A 6 m runway beam carries a gear rack on its inner face. The rack stands on the foot of a steel strip, and that foot needs something firm beneath it.

- Take the beam's underside and inner face as datums. The foot's underside is 50 mm up, and it reaches 10 mm out from the face.
- The pinion presses the rack down with up to 680 N, anywhere along the length.
- The rack's front is 29 mm out from the face. Stay behind it, and don't hang below the beam.
- Like the beam, which is a steel weldment, it is 6,000 mm long, with a short stub added at the far end; both outer ends are welded shut.

Each machine has two, so 100 a year. Every kilogram counts, because the beam is lifted onto its columns.

What is wanted is a long, light step, 50 mm high, under a 10 mm wide foot. A 20 x 50 x 2 mm rectangular tube in S235 fills the height exactly from the beam's underside to the foot. It stands 20 mm out: twice the foot's reach, and 9 mm behind the rack's front.

If one 2 mm side wall takes all 680 N over 50 mm of length, it sees 6.8 MPa. The tube's top sees more, because the foot's edge lies over its middle and bends it. With all 680 N there, on a span of 18 mm between the side walls and again over 50 mm of length, the stress is (680 x 18 / 4) / (50 x 2² / 6) = 92 MPa. S235 yields at 235 MPa, so a heavier wall isn't needed. A solid bar of the same outline would weigh 47 kg, against about 12 kg for the tube.

The tube is sawn to 6,000 mm. Since both ends are closed by welding, a 4 mm hole in the middle of its underside lets hot air out. It is painted together with the beam.

CAD program (FreeCAD, mm):

```python
"""Rack ledge. It runs along y; the origin is its middle, 25 mm above the beam's underside and 10 mm out from the beam's inner face."""

import FreeCAD as App
import Part
from FreeCAD import Vector

STOCK_L = 6000  # a stub is butt-welded on over the far column
LEDGE_W, LEDGE_H, LEDGE_WALL, LEDGE_R = 20, 50, 2, 3
VENT_D = 4  # vents for welding
DOWN = Vector(0, 0, -1)


def drill(shape, points, way, d, depth):
    """Holes into the face that looks that way."""
    return shape.cut([Part.makeCylinder(d / 2, depth, p, -way) for p in points])


def rounded_bar(w, h, r, length):
    """A solid bar along y with rounded long edges, centred on the origin."""
    bar = Part.makeBox(w, length, h, Vector(-w / 2, -length / 2, -h / 2))
    long_edges = [e for e in bar.Edges if e.BoundBox.YLength > length / 2]
    return bar.makeFillet(r, long_edges)


def box_tube(w, h, wall, r, length):
    """A length of hollow section along y, centred on the origin."""
    outer = rounded_bar(w, h, r, length)
    inner = rounded_bar(w - 2 * wall, h - 2 * wall, r - wall, length)
    return outer.cut(inner)


ledge = box_tube(LEDGE_W, LEDGE_H, LEDGE_WALL, LEDGE_R, STOCK_L)
ledge = drill(ledge, [Vector(0, 0, -LEDGE_H / 2)], DOWN, VENT_D, LEDGE_WALL)

result = ledge
Part.show(result)
```
